We need the base plate of a wheeled hospital cart that carries a long robot arm. Datum: plate centre, x across, y back, heights from the floor.

- Four wheel blocks bear on the underside at 70 mm. Their outer faces are at x ±390; each has M8 threads at x ±362, y ±345 ± 22.
- Wheels of 110 mm turn outside those faces, axles 55 mm high at y ±345.
- Four floor jacks stand on top at (±290, ±385). A 50 mm foot passes down through the plate; M8 screws sit 40 mm either side in x.
- A 100 mm square steel mast is welded on at (0, 150) and needs a 20 mm vent. Four 25 mm steel posts are welded on at (±352, ±230).
- 95 kg of ballast is held by M10 screws at (±262, −170).

The arm tilts the mast's foot with 630 N m; the cart weighs about 370 kg. A cover leaves 880 × 910 mm. 40 a year.

The plate ties wheels, jacks and mast together, and its weight helps against tipping. One flat S235 plate does this without a welded frame: 840 × 860 × 15 mm, about 82 kg. If only 300 mm of its width shares the mast's moment, the stress is 630,000/(300 × 15²/6) = 56 MPa.

It is laser-cut, with the small holes drilled afterwards. Mild steel also welds directly to mast and posts.

The plate reaches past the wheel blocks' faces, so each wheel gets a notch 30 mm deep and 120 long. At the plate's underside the wheel is 106 mm long, which leaves 7 mm at each end. The jacks' holes are 52 mm, so a 50 mm foot drops through from above. Jack and ballast screws thread into the plate itself; the wheel blocks' screws pass through 9 mm holes. Outer corners have a 20 mm radius, and those beside the notches 3 mm, where a hand or shoe can meet them.

CAD program (FreeCAD, mm):

```python
"""Cart chassis."""

import FreeCAD as App
import Part
from FreeCAD import Vector

WHEEL_BASE = 690
AXLE_Z = 55
CHASSIS_Z, CHASSIS_T, CHASSIS_DEPTH = 70, 15, 860
DECK_Z = CHASSIS_Z + CHASSIS_T
WHEEL_INSET = 60
CART_WIDTH = 900
BALLAST_Y = -170
COLUMN_Y = 170
MAST_Y = -20
X, Z = Vector(1, 0, 0), Vector(0, 0, 1)
CLEARANCE = {2: 2.4, 2.5: 2.9, 3: 3.4, 4: 4.5, 5: 5.5, 6: 6.6, 8: 9, 10: 11}


def grid(xs, ys, z):
    return [Vector(x, y, z) for x in xs for y in ys]


def upright_edges(shape):
    return [e for e in shape.Edges if isinstance(e.Curve, Part.Line) and abs(e.tangentAt(e.FirstParameter).z) > 0.99]


def block(x0, x1, y0, y1, z0, z1, r):
    box = Part.makeBox(x1 - x0, y1 - y0, z1 - z0, Vector(x0, y0, z0))
    return box.makeFillet(r, upright_edges(box))


def holes(d, depth, points):
    """Cutters that go down from the points."""
    return [Part.makeCylinder(d / 2, depth, p, -Z) for p in points]


AXLE_BOLTS = grid((-28,), (-22, 22), CHASSIS_Z - AXLE_Z)  # in the axle block
FEET = grid((-290, 290), (-385, 385), DECK_Z)
LOCK_HOLE = 52
LOCK_BOLTS = grid((-40, 40), (0,), 0)
BALLAST_BOLTS = grid((-262, 262), (BALLAST_Y,), DECK_Z)


def axles(width):
    """Places on the axle blocks' outer faces, x outward."""
    return [
        App.Placement(Vector(side * (width / 2 - WHEEL_INSET), y, AXLE_Z), App.Rotation(Z, 90 - 90 * side))
        for side in (-1, 1)
        for y in (-WHEEL_BASE / 2, WHEEL_BASE / 2)
    ]


def chassis_plate(width, feet):
    half = width / 2 - 30
    plate = block(-half, half, -CHASSIS_DEPTH / 2, CHASSIS_DEPTH / 2, CHASSIS_Z, DECK_Z, 20)
    cutters = []
    for axle in axles(width):
        x, y = axle.Base.x, axle.Base.y
        cutters.append(block(*sorted((x, 2 * x)), y - 60, y + 60, CHASSIS_Z, DECK_Z, 5))
        cutters += holes(CLEARANCE[8], CHASSIS_T, [axle.multVec(p) + Z * CHASSIS_T for p in AXLE_BOLTS])
    cutters += holes(LOCK_HOLE, CHASSIS_T, feet)
    cutters += holes(8, CHASSIS_T, [foot + p for foot in feet for p in LOCK_BOLTS])
    return plate.cut(cutters)


def round_corners(plate, width):
    """The corners that the notches leave, where a hand or a shoe can meet them"""
    half = width / 2 - 30
    corners = []
    for e in upright_edges(plate):
        c = e.CenterOfMass
        if abs(abs(c.x) - half) < 0.01 and abs(abs(abs(c.y) - WHEEL_BASE / 2) - 60) < 0.01:
            corners.append(e)
    return plate.makeFillet(3, corners)


plate = chassis_plate(CART_WIDTH, FEET)
plate = plate.cut(
    holes(10, CHASSIS_T, BALLAST_BOLTS)
    + holes(20, CHASSIS_T, [Vector(0, COLUMN_Y + MAST_Y, DECK_Z)])  # vent of the mast
)
plate = round_corners(plate.removeSplitter(), CART_WIDTH)

result = plate
Part.show(result)
```
